Turned by a knob in the room, a crank must slide this bolt out of an entrance door's edge by at least 22 mm, and a push on the bolt's end must not drive it back. From the crank's axis, the leaf's edge is 80 mm forward, and the bolt runs between posts that leave 22.5 mm, centred 21.5 mm below the axis, in a space 8.5 mm deep. The crank's pin, 7.8 mm in diameter at a radius of 22 mm, swings from 30 degrees behind straight down to 60 degrees in front, where the crank meets a stop. The frame's opening is 28 mm high and 12 mm wide. Finger force only, about 10 N at the bolt; 4,000 a year, indoors.

The crank alone cannot resist a push: at 60 degrees a straight notch would give that push an 11 mm lever. The notch's shape has to do the locking.

Its lower part is upright, and the pin carries the bolt forward along it. Its mouth leans forward 36 degrees from upright, which is the pin's own direction when the crank stands at 54 degrees. The pin passes dead centre there and rests 6 degrees beyond, so a push on the bolt presses the crank against its stop. The travel is about 26 mm.

The bolt is laser-cut from 8 mm S235 plate and zinc-plated, since the whole function lies in a flat outline. It is 22 mm high, with 0.25 mm to each post, and 103 mm long, flush with the leaf's edge when withdrawn. The notch is 8.1 mm wide and leaves 6 mm of steel below it. The outer corners are rounded to 0.5 mm.

The part in CadQuery (millimetres):

```python
"""Night bolt. The crank's pin runs in a notch whose mouth leans forward. Thrown, the pin stands there past dead centre,
so that a push on the bolt only presses the crank against its stop."""

import math
import cadquery as cq

BACKSET = 80
CRANK_R = 22
CRANK_PIN = 7.8
DRAWN, KNEE_AT, DEAD_CENTRE = map(math.radians, (-30, 43, 54))  # the crank's angles from straight down
PIN_DRAWN, PIN_KNEE = [cq.Vector(math.sin(a), -math.cos(a)) * CRANK_R for a in (DRAWN, KNEE_AT)]
NIGHT_T = 8
NIGHT_H = 22
NIGHT_DROP = 21.5

tail, knee = PIN_DRAWN.x - 12, cq.Vector(PIN_DRAWN.x, PIN_KNEE.y)
mouth = knee + cq.Vector(math.cos(DEAD_CENTRE), math.sin(DEAD_CENTRE)) * NIGHT_H

bolt = (
    cq.Workplane("XY")
    .moveTo((tail + BACKSET) / 2, -NIGHT_DROP)
    .rect(BACKSET - tail, NIGHT_H)
    .extrude(NIGHT_T / 2, both=True)
)
for end in (cq.Vector(knee.x, -CRANK_R - 0.5), mouth):
    middle, run = (knee + end) * 0.5, end - knee
    slot = (
        cq.Workplane("XY")
        .moveTo(middle.x, middle.y)
        .slot2D(run.Length + CRANK_PIN + 0.3, CRANK_PIN + 0.3, math.degrees(math.atan2(run.y, run.x)))
        .extrude(NIGHT_T, both=True)
    )
    bolt = bolt.cut(slot)
bolt = bolt.edges("|Z").edges("<Y or >Y").fillet(0.5)

result = bolt
```
